In each corner of a robot's base a microswitch must report that the floating bumper has moved. For safety the switch is held pressed at rest and released by a touch. This part does both.

Datum: the midpoint between the switch's two M2 screws, 9.5 mm apart along x.

- Case: 19.8 mm long, 6.4 thick, from y = -2.9 to 7.3. Lugs reach to y = -9.3, the outermost at x = ±8.
- Plunger: at x = -2.5, pointing to +y; pressed at y = 7.9, travel 1 mm, switching halfway, 0.25 N.
- Bumper wall: at y = -22 at rest. It comes up to 11 mm nearer, and may also slide along x.
- The switch must change within the first 4 mm.
- Those two screws hold the switch to the chassis.
- 6,000 a year.

The bumper comes from one side and the plunger points to the other, so one springy strip has to reach round the case. It is cut from hard 0.3 mm stainless strip and formed.

A foot 7 mm wide lies flat against the case under both screws. At x = 27 the strip turns up and back, and a 4.2 mm wide blade crosses the plunger. The long way to that root keeps the blade soft: about 0.15 N/mm at the plunger. Closing the root bend at least 2 mm further than it sits therefore gives the 0.25 N.

At x = -13 a finger runs down past the case, over 4 mm clear of the live lug, to y = -20.4. The wall meets it after some 1.6 mm and lifts the blade off. Its toe is turned away, so a sliding wall doesn't catch it. The rest of the stroke bends the 40 mm blade by 9.4 mm, about 500 MPa besides the preload, which hard 301 strip stands.

CAD program (OpenSCAD, mm):

```openscad
// Bumper leaf, drawn as fitted; its root bend is formed further closed than this, or the blade would not press. Its foot is clamped with the switch; its blade lies on the plunger, and its finger reaches past the switch toward the bumper's wall.

$fn = 96;

SIDES = [1, -1];  // left, right
CLEAR = 2.2;  // clearance hole for M2
MICROSWITCH = [19.8, 10.2, 6.4];
MICROSWITCH_HOLES = 9.5;
PLUNGER_PRESSED = 7.9;
// a leaf spring holds each plunger in, until the bumper's wall pushes on its finger
LEAF_T = 0.3;
LEAF_EDGES = [-1.7, 2.5];
LEAF_ROOT = 27;
LEAF_FOOT = 7;
FINGER_X = -13;
FINGER_REACH = 20.5;
FINGER_TOE = 5;

LEAF_BEND = 4;
LEAF_Y = PLUNGER_PRESSED + LEAF_T / 2;
LEAF_Z = -(MICROSWITCH[2] + LEAF_T) / 2;

low = LEAF_EDGES[0];
high = LEAF_EDGES[1];

function heading(a, b) = atan2(b.y - a.y, b.x - a.x);
function left(angle) = [-sin(angle), cos(angle)];

// Points of a rounded corner at b, shifted to the left of the middle line by side.
function bend_points(a, b, c, r, side) =
    let (
        u = (b - a) / norm(b - a),
        v = (c - b) / norm(c - b),
        start = heading(a, b),
        turn = atan2(cross(u, v), u * v),
        way = sign(turn),
        center = b - u * r * tan(abs(turn) / 2) + way * r * left(start),
        steps = ceil($fn * abs(turn) / 360)
    )
    [for (i = [0 : steps]) center + (side - way * r) * left(start + turn * i / steps)];

// One side of the sheet, from its first corner to its last.
function sheet_side(corners, r, side) =
    let (n = len(corners))
    concat(
        [corners[0] + side * left(heading(corners[0], corners[1]))],
        [for (i = [1 : n - 2])
            each bend_points(corners[i - 1], corners[i], corners[i + 1], r, side)],
        [corners[n - 1] + side * left(heading(corners[n - 2], corners[n - 1]))]
    );

// Section of a bent sheet: its middle line runs through corners. Its inside radius is bend thicknesses.
module strip(corners, thickness, bend = 1) {
    r = (bend + 0.5) * thickness;
    port = sheet_side(corners, r, thickness / 2);
    starboard = sheet_side(corners, r, -thickness / 2);
    polygon(concat(port, [for (i = [len(starboard) - 1 : -1 : 0]) starboard[i]]));
}

module foot() {
    rotate([90, 0, 0])
        linear_extrude(height = LEAF_FOOT, center = true)
            strip([
                [-MICROSWITCH[0] / 2, LEAF_Z],
                [LEAF_ROOT, LEAF_Z],
                [LEAF_ROOT, high]
            ], LEAF_T, LEAF_BEND);
}

module blade() {
    translate([0, 0, low])
        linear_extrude(height = high - low)
            strip([
                [LEAF_ROOT, 0],
                [LEAF_ROOT, LEAF_Y],
                [FINGER_X, LEAF_Y],
                [FINGER_X, -FINGER_REACH],
                [FINGER_X - FINGER_TOE, 1 - FINGER_REACH]
            ], LEAF_T, LEAF_BEND);
}

difference() {
    union() {
        foot();
        blade();
    }
    for (side = SIDES)
        translate([side * MICROSWITCH_HOLES / 2, 0, 0])
            cylinder(d = CLEAR, h = 20, center = true);
}
```
